Job: hold the slats that a metal sheet lies on while a laser cuts it. Five of these run lengthwise under the sheet, so we need 1500 a year.

Datum: middle of its length, underside. It rests on crests at ±490 and ±1470 mm and meets cross tubes at ±1503 mm. Fifty-five slats, 3 mm thick and 55 mm apart, cross it symmetrically about the middle. They rest 35 mm above the underside, must stay upright, and lift out by hand. Four fixed bars, 12 mm thick, cross at ±357.5 and ±1017.5 mm and rest at the same height. Slats and bars straddle it with notches 8.5 mm wide.

Sheet and slats bring up to 1.8 kN, spread along the length. Stay below the roots of the slats' teeth, 69 mm up. The spent beam and slag will strike it.

This is a flat profile with 59 slots, so it is laser-cut from 8 mm S235 in one pass. That thickness fits the 8.5 mm notches with 0.5 mm to spare.

The plate is 3006 mm long and 60 mm high. Its slots run from the top edge down to 35 mm. Slats therefore stand 25 mm deep in the comb, which keeps them upright, and the top edge stays 9 mm below their tooth roots.

Slat slots are 3.5 mm wide for 3 mm slats, loose enough to pull a dirty one out by hand. The bars stay in place, so their slots are only 0.3 mm wider than the bars.

Strength comes from the 35 mm left under the slots. Over a span of 980 mm the load gives 0.6 × 980² / 8 = 72 000 Nmm, and on an 8 × 35 mm section that is 44 MPa. The margin leaves room for burns.

The model, in build123d:

```python
"""Comb."""

from build123d import *

def grid(us, vs):
    return [(u, v) for u in us for v in vs]


def row(count, pitch, middle=0):
    return [middle + (k - (count - 1) / 2) * pitch for k in range(count)]


BED_Z = (160, 685)
TABLE_TUBE = (80, 60, 5)
TABLE_LONG = 3006
SLATS = 55
SLAT_PITCH = 55
SLAT = 3
COMB = 8
COMB_SLOT_Z = 720
BAR = 12
BAR_Y = [k * SLAT_PITCH for k in (-18.5, -6.5, 6.5, 18.5)]
CUT = Mode.SUBTRACT

with BuildPart() as p:
    with BuildSketch(Plane.YZ):
        Rectangle(TABLE_LONG, TABLE_TUBE[1], align=(Align.CENTER, Align.MIN))
        for places, wide in ((row(SLATS, SLAT_PITCH), SLAT + 0.5), (BAR_Y, BAR + 0.3)):
            with Locations(*grid(places, [COMB_SLOT_Z - BED_Z[1]])):
                Rectangle(wide, TABLE_TUBE[1], align=(Align.CENTER, Align.MIN), mode=CUT)
    extrude(amount=COMB / 2, both=True)

result = p.part
```
